A 2 mm steel rope leaves an exoskeleton's actuator through a flexible sheath, 5 mm outside. I need the end piece that seats the sheath and sets the rope's tension by hand. Each set takes four, so eight a year.

It screws into an M6 thread right through an aluminium block 10 mm thick; measure from the block's top face. An M6 lock nut, 5.2 mm high, sits on that face. We want about 7 mm of adjustment, with at least 5 mm of thread still in the block at the far end. Neighbouring ropes are 30 mm apart. The sheath pushes the piece toward the block with up to 1,265 N. The rope slides through it all the time and may leave the lower end at a slight angle, so it must not meet an edge there. Dry, indoors.

The M6 shank is 20 mm long. With the head 7 mm above the block, the lock nut and the thread's 1.6 mm relief just fit. At 14 mm out, just over 5 mm of full thread is still in the block. That gives the 7 mm of adjustment.

The head is 8.5 mm across and 11 long, knurled for the fingers. A 5.1 mm socket, 8 deep, seats the sheath on a shoulder. From there a 2.8 mm bore leads the rope through, and it opens to a 3.7 mm cone at the lower end. The cone's flank turns off the bore by 30°, and a rope that leaves at a slight angle bears on just that turn. A bare corner there would rub the rope, so the turn is rounded to a 2 mm radius and polished.

The relief behind the thread is the weakest section, 4.6 mm outside and 2.8 inside, or 10.5 mm². The sheath's 1,265 N presses it with 121 MPa, less than half of what 6061-T6 yields at. All features share one axis, so the piece is turned from bar in two set-ups.

CAD program (OpenSCAD, mm):

```openscad
// Sheath adjuster. z = 0 is the underside of its head, which stands 7 to 14 mm above the block's top face; z points up, away from the block.

$fn = 96;

STUD_D = 6;
PITCH = 1;
RELIEF = 1.6;  // behind a stud's thread
FITTING_D = 8.5;
FITTING_HEAD = 11;
FITTING_SOCKET = 5.1;
FITTING_SEAT = 8;
FITTING_BORE = 2.8;
FITTING_BELL = 3.7;
FITTING_ROUND = 2;  // between bore and cone, where a leaning rope bears; polished
ADJUSTER_SHANK = 20;

BELL_ANGLE = 30;  // between the cone's side and the axis
FITTING_CHAMFER = 0.5;

// Profile of a threaded stud below z = 0, from its relief to its tip.
function stud(d, length) =
    let (root = d / 2 - 0.7 * PITCH)
    [
        [root, 0],
        [root, -RELIEF],
        [d / 2, -RELIEF],
        [d / 2, -length + 0.7 * PITCH],
        [root, -length]
    ];

// Points of an arc about c, from angle a to angle b.
function arc(c, r, a, b, steps = 12) =
    [for (i = [0 : steps]) let (t = a + (b - a) * i / steps) c + r * [cos(t), sin(t)]];

module fitting(shank) {
    r = FITTING_D / 2;
    seat = FITTING_HEAD - FITTING_SEAT;
    neck = (FITTING_BELL - FITTING_BORE) / 2 / tan(BELL_ANGLE) - shank;  // where the cone meets the bore
    round_centre = [
        FITTING_BORE / 2 + FITTING_ROUND,
        neck + FITTING_ROUND * tan(BELL_ANGLE / 2)
    ];

    rotate_extrude()
        polygon(concat(
            // head
            [
                [FITTING_SOCKET / 2, FITTING_HEAD],
                [r - FITTING_CHAMFER, FITTING_HEAD],
                [r, FITTING_HEAD - FITTING_CHAMFER],
                [r, 0]
            ],
            stud(STUD_D, shank),
            // bell mouth, bore and socket
            [[FITTING_BELL / 2, -shank]],
            arc(round_centre, FITTING_ROUND, 180 + BELL_ANGLE, 180),
            [
                [FITTING_BORE / 2, seat],
                [FITTING_SOCKET / 2, seat]
            ]
        ));
}

fitting(ADJUSTER_SHANK);
```
